A robot mower needs a top cover that holds its controls and keeps their circuit board dry in sun and hose jets. From its flat top (x across, y rearward, z up): it stands on a ridge at z −38 with screw holes at (±72, 112), (±74, 290), (±72, 468), and a foam gasket there, 3 thick and 6 wide, 134 x 162 outside, round y 261. A loudspeaker lies on the ridge at (−45, 150) and sounds out through the flanks. Beside the ridge the body's top lies at z −41 at y 0 and falls to −61 at y 474; the flanks end on it. The board, 122 x 150, hangs with its top at z −17 from (±55, 212), (±55, 262), (±55, 322).

It shows a display glass 88 x 70 at y 295, four keys 17 x 14 at 21 pitch at y 238, a lamp 102 x 8 at y 197, a rain sensor 30 x 13 at (−16, 412) and a stop button 88 x 43 at y 370. The button's landing plate hangs at z −17, x ±54, and takes 150 N. The head meets it at y −38, the handle from y 476 to 606. We build 12,000 a year.

Sun, jets and a thumped button ask for a tough, stable shell, and at 12,000 a year a mould pays. I choose PC-ABS with 2.6 mm walls, in a UV-stabilised grade, since the plain one turns brittle in the sun. The flanks lean outward toward the bottom, so the shell and all its openings leave the mould along one line. The openings widen upward by 0.5° a side, since parallel walls, about 7 mm deep at the stop button, would scuff on the mould.

Cored bosses reach down to the ridge for six screws, and shorter ones carry the board. A wall, 2.2 mm thick at its root, runs round the board and ends 2 mm above the ridge, where it presses into the gasket; only this room has to be dry, so the rain sensor and stop button can sit outside it. A collar round the stop opening goes down to z −10 and catches the button's flange. The landing plate hangs on two bosses; a blow near one end puts most of the 150 N on the nearer one. Display and keys sit on a field raised by 2 mm, in front of a hollow that leaves the button easy to reach.

The part in CadQuery (millimetres):

```python
"""Spine. Built on its flat top, with x, y and z as in the brief. SPINE is that top's place in the mower; sill, flanks, seams and wings are given in the mower's own coordinates, from the ground under its front axle."""

import math
import cadquery as cq

SHELL = 2.6
RIB = 2
DRAFT, FINE_DRAFT = 1, 0.6
FAR = 900
BOSS = 8.2
PILOT = 3.3
SMALL_BOSS, SMALL_PILOT = 6, 2.3  # boss and pilot hole for a 2.9 tapping screw; the two above are for a 4.2
SIDES = (1, -1)
SPINE_Z, SPINE_SLOPE, RIDGE_DEPTH = 282, 6, 38
SPINE = cq.Plane((0, 0, SPINE_Z), (1, 0, 0), (0, -math.sin(math.radians(SPINE_SLOPE)), math.cos(math.radians(SPINE_SLOPE))))
SILL_Z, SILL_RISE, BAND = 241, 0.062, 17  # its lower edge at y = 0, and the hatched band above that edge
FLANK = ((101, 156, 268), (112, 477, 288), (80, 176, 296))
CROWN_X, CROWN_DROP, SPINE_ROUND = 56, 3, 6
SPINE_FRONT, SPINE_REAR, TAIL_END = -38, 603, 662
TAIL_SEAM = [(478, 240), (478, 289), (SPINE_REAR, 338), (SPINE_REAR, 380)]
SPINE_SCREWS = [(72, 112), (74, 290), (72, 468)]
HATCH_PITCH = 7
LOUVRE_X, LOUVRE_END, LOUVRE_DEPTH, LOUVRES = 55, 98, 4, 10
SCOOP = (158, 214)
CONSOLE_X, CONSOLE, CONSOLE_DEPTH = 68, (225, 434, 460), 4.5  # the sunken control field: its start, its deepest line, its end
POD_X, POD, POD_TOP = 49, (220, 335), 2
SCREEN_Y, SCREEN, SCREEN_GLASS, GLASS_T = 295, (71, 54), (88, 70), 1.1  # 3.5 inch
KEY_Y, KEY, KEY_PITCH, KEYS = 238, (17, 14), 21, 4
LAMP_Y, LAMP = 197, (102, 8)
STOP_Y = 370
STOP = (88, 43)
STOP_COLLAR = -10
STOP_SEAT = -17
STOP_SCREW = (54, STOP_Y)
RAIN_AT, RAIN = (-16, 412), (30, 13)
PANEL_BOARD_Y = 261
PANEL_BOARD_TOP = -17
PANEL_BOARD_SCREWS = [(55, 212), (55, 262), (55, 322)]
PANEL_ROOM = (130, 158)
PANEL_WALL = 2.2
WING_TOP = ((92, -42, 270), (89, -135, 265), (199, -18, 258))
WING_EDGE = ((116, -131, 237), (214, -71, 233), (221, -7, 239))
GASKET_GAP = 2


def pairs(spots):
    return [(s * x, y) for x, y in spots for s in SIDES]


def lean(height, draft):
    return abs(height) * math.tan(math.radians(draft))


def prism(x, y, size, r, z0, z1, draft=0, d=0):
    """A rectangle with corners of radius r, drawn in by d, extruded from z0 to z1; it narrows by the draft on its way."""
    if draft < 0:  # start from the wide end
        z0, z1, draft, d = z1, z0, -draft, d + lean(z1 - z0, draft)
    outline = cq.Sketch().rect(size[0] - 2 * d, size[1] - 2 * d)
    if r:
        outline = outline.vertices().fillet(r - d)
    return cq.Workplane("XY", origin=(x, y, z0)).placeSketch(outline).extrude(z1 - z0, taper=draft)


def peg(x, y, tip, root, d, draft=FINE_DRAFT):
    """A round of diameter d at its tip, which grows by the draft toward its root."""
    return cq.Solid.makeCone(d / 2, d / 2 + lean(root - tip, draft), root - tip, cq.Vector(x, y, tip), cq.Vector(0, 0, 1))


def boss(x, y, tip, root, d=BOSS, pilot=PILOT):
    """A cored boss for a tapping screw."""
    return peg(x, y, tip, root, d).cut(peg(x, y, tip, root, pilot, -0.5))


def through(a, b, c, inside):
    """The plane through three points, facing away from a point inside."""
    a, b, c = cq.Vector(a), cq.Vector(b), cq.Vector(c)
    normal = (b - a).cross(c - a)
    return cq.Plane(a, b - a, normal * math.copysign(1, normal.dot(a - cq.Vector(inside))))


def flipped(plane):
    return cq.Plane(*((-v.x, v.y, v.z) for v in (plane.origin, plane.xDir, plane.zDir)))


def within(plane, gap=0):
    """All that lies behind a plane, from gap below it."""
    return cq.Workplane(plane).workplane(offset=-gap).rect(4 * FAR, 4 * FAR).extrude(-2 * FAR)


def facets(planes, d=0, r=0):
    """A symmetric block that is cut by planes, drawn in by d, with its edges rounded to r."""
    planes = [*planes, *(flipped(p) for p in planes if abs(p.zDir.x) > 1e-6)]
    body = within(planes[0], max(d, r))
    for plane in planes[1:]:
        body = body.intersect(within(plane, max(d, r)))
    if r > d:
        shells = body.solids().val().shell([], r - d).Shells()
        body = cq.Workplane(obj=cq.Solid.makeSolid(max(shells, key=lambda s: s.Area())))
    return body


def sill(y):
    return SILL_Z + SILL_RISE * y


def sill_plane(lift=0):
    return through((0, 0, sill(0) + lift), (1, 0, sill(0) + lift), (0, 100, sill(100) + lift), (0, 0, 0))


def raked(points, inside):
    """The plane across the mower through two points (y, z)."""
    (y0, z0), (y1, z1) = points
    return through((0, y0, z0), (1, y0, z0), (0, y1, z1), inside)


def spine_hull(d):
    """Spine and handle as one body."""
    inside = (0, 300, 260)
    crown = through(SPINE.toWorldCoords((CROWN_X, 0, 0)), SPINE.toWorldCoords((CROWN_X, 100, 0)), SPINE.toWorldCoords((80, 0, -CROWN_DROP)), inside)
    front = cq.Plane((0, -90, 0), (1, 0, 0), (0, -1, 0))
    rear = raked(((TAIL_END, 345), (TAIL_END + 1, 300)), inside)
    bottom = cq.Plane((0, 0, 200), (1, 0, 0), (0, 0, -1))
    return facets([SPINE, crown, through(*FLANK, inside), front, rear, bottom], d, SPINE_ROUND)


def console(d):
    """The sunken control field, or with d what its wall takes from the room."""
    start, deep, end = CONSOLE
    floor = raked(((start, 0), (deep, -CONSOLE_DEPTH)), (0, 0, 99))
    ramp = raked(((deep, -CONSOLE_DEPTH), (end, 0)), (0, 0, 99))
    corner = through((CONSOLE_X - 14, deep, -CONSOLE_DEPTH), (CONSOLE_X, deep - 14, -CONSOLE_DEPTH), (CONSOLE_X + 4, end - 14, 0), (0, 300, 9))
    side = through((CONSOLE_X, 0, -CONSOLE_DEPTH), (CONSOLE_X, 1, -CONSOLE_DEPTH), (CONSOLE_X + 5, 0, 0), (0, 0, 0))
    top = cq.Plane((0, 0, 12), (1, 0, 0), (0, 0, 1))
    front = cq.Plane((0, start - 60, 0), (1, 0, 0), (0, -1, 0))
    return facets([floor, ramp, corner, side, top, front], -d)


def key_spots():
    return [((k - (KEYS - 1) / 2) * KEY_PITCH, KEY_Y) for k in range(KEYS)]


def flank_recess(corners, front, rear):
    """Four corners (y, z) on the spine's left flank, sunk along the mould's pull by so much at their front and rear."""
    flank = through(*FLANK, (0, 300, 260))
    o, n = flank.origin, flank.zDir
    at = [SPINE.toLocalCoords(cq.Vector(o.x - (n.y * (y - o.y) + n.z * (z - o.z)) / n.x, y, z)) for y, z in corners]
    floor = through(*(p - cq.Vector(0, 0, drop) for p, drop in ((at[0], front), (at[1], rear), (at[3], front))), (200, 0, 400))
    return cq.Workplane("XY", origin=(0, 0, -80)).polyline([(p.x, p.y) for p in at]).close().extrude(90).intersect(within(floor)).val()


def wing_rear():
    """The rear face of the wing on the head's left side."""
    return through(WING_EDGE[2], WING_TOP[2], WING_TOP[0], (140, -70, 250))


def local(body):
    """A body of the mower, seen from the spine's flat top."""
    return cq.Workplane(obj=body.val().moved(cq.Location(SPINE).inverse))


louvre = (0, (LOUVRE_END - 120) / 2, (2 * LOUVRE_X, LOUVRE_END + 120), 4)
pod = (0, sum(POD) / 2, (2 * POD_X, POD[1] - POD[0]), 9)
stop = (0, STOP_Y, STOP, 8)
panel_room = (0, PANEL_BOARD_Y, PANEL_ROOM, 6)

spine = local(spine_hull(0)).cut(console(0)).cut(prism(*louvre, -LOUVRE_DEPTH, 5, -8))
spine = spine.union(prism(*pod, POD_TOP, -5, -30, 2))

room = local(spine_hull(SHELL)).cut(console(SHELL)).cut(prism(*louvre, -LOUVRE_DEPTH - SHELL, 5, -8, -2.3))
room = room.union(prism(*pod, POD_TOP - SHELL, -9, -30, 3.5))
bosses = [boss(x, y, -RIDGE_DEPTH, 0) for x, y in pairs(SPINE_SCREWS)]
bosses += [boss(x, y, PANEL_BOARD_TOP, 0, SMALL_BOSS, SMALL_PILOT) for x, y in pairs(PANEL_BOARD_SCREWS)]
bosses += [boss(x, y, STOP_SEAT, 0) for x, y in pairs([STOP_SCREW])]
for post in bosses:
    room = room.cut(post)
wall = prism(*panel_room, 0, GASKET_GAP - RIDGE_DEPTH, 0.5).cut(prism(*panel_room, 1, -RIDGE_DEPTH, -0.5, PANEL_WALL))
room = room.cut(wall).cut(prism(*stop, STOP_COLLAR, 0, -DRAFT, -RIB - 0.6))
spine = spine.cut(room)

pitch = 2 * LOUVRE_X / (LOUVRES + 1)
bars = (
    cq.Workplane("XY", origin=(0, (LOUVRE_END + 1 - 100) / 2, -LOUVRE_DEPTH - 0.5))
    .rarray(pitch, 1, LOUVRES, 1)
    .rect(3.2, LOUVRE_END + 101)
    .extrude(LOUVRE_DEPTH + 0.3, taper=2)
)
spine = spine.union(bars)

# openings for the controls; they widen upward by 0.5 degrees a side, to leave the mould
openings = [
    prism(*stop, STOP_COLLAR - 1, 5, -0.5, -0.3),
    prism(0, SCREEN_Y, SCREEN, 1, -3, 5, -0.5),
    prism(0, SCREEN_Y, SCREEN_GLASS, 5, POD_TOP - GLASS_T, 5, -0.5, -0.2),
    prism(0, LAMP_Y, LAMP, 2, -4, 5, -0.5, -0.1),
    prism(*RAIN_AT, RAIN, 2, -9, 5, -0.5, -0.1),
    *(prism(x, y, KEY, 3, -3, 5, -0.5, -0.3) for x, y in key_spots()),
]
for opening in openings:
    spine = spine.cut(opening)

# the flanks: a groove above the hatched band, and the scoop of the sounder with its slots
lines = [[(y - 9, sill(y) - 3), (y - 6.6, sill(y) - 3), (y + 2.4, sill(y) + BAND - 1.5), (y, sill(y) + BAND - 1.5)] for y in range(SPINE_FRONT + 16, TAIL_SEAM[0][0] - 5, HATCH_PITCH)]
groove = [(-60, sill(-60) + BAND), (490, sill(490) + BAND), (490, sill(490) + BAND + 1.4), (-60, sill(-60) + BAND + 1.4)]
scoop = [(SCOOP[0] - 2, 270), (SCOOP[1] - 14, 273), (SCOOP[1] + 6, 296), (SCOOP[0] + 17, 292)]
details = [flank_recess(cut, 1.1, 1.1) for cut in (*lines, groove)] + [flank_recess(scoop, 2.3, 0.1)]
details += [cut.mirror("YZ") for cut in details]
spine = spine.cut(cq.Compound.makeCompound(details))
for k in range(4):
    for x, y in pairs([(85.5 + 4.2 * k, SCOOP[0] + 17.5 - 4.4 * k)]):
        spine = spine.cut(prism(x, y, (3, 5), 0, -34, 0, -0.5, 0.15))  # drawn in at their foot, so that the draft doesn't thin the bars between them

# its edges: on the body beside the ridge, against the handle, against the head and its wings
tail = cq.Workplane("YZ").polyline([*TAIL_SEAM, (FAR, 380), (FAR, 100), (TAIL_SEAM[0][0], 100)]).close().extrude(200, both=True)
spine = spine.cut(local(tail))
spine = spine.cut(local(within(sill_plane(0.1))))
spine = spine.cut(local(within(cq.Plane((0, SPINE_FRONT, 0), (1, 0, 0), (0, 1, 0)))))
for plane in (wing_rear(), flipped(wing_rear())):
    spine = spine.cut(local(within(plane, -1)))

result = spine
```
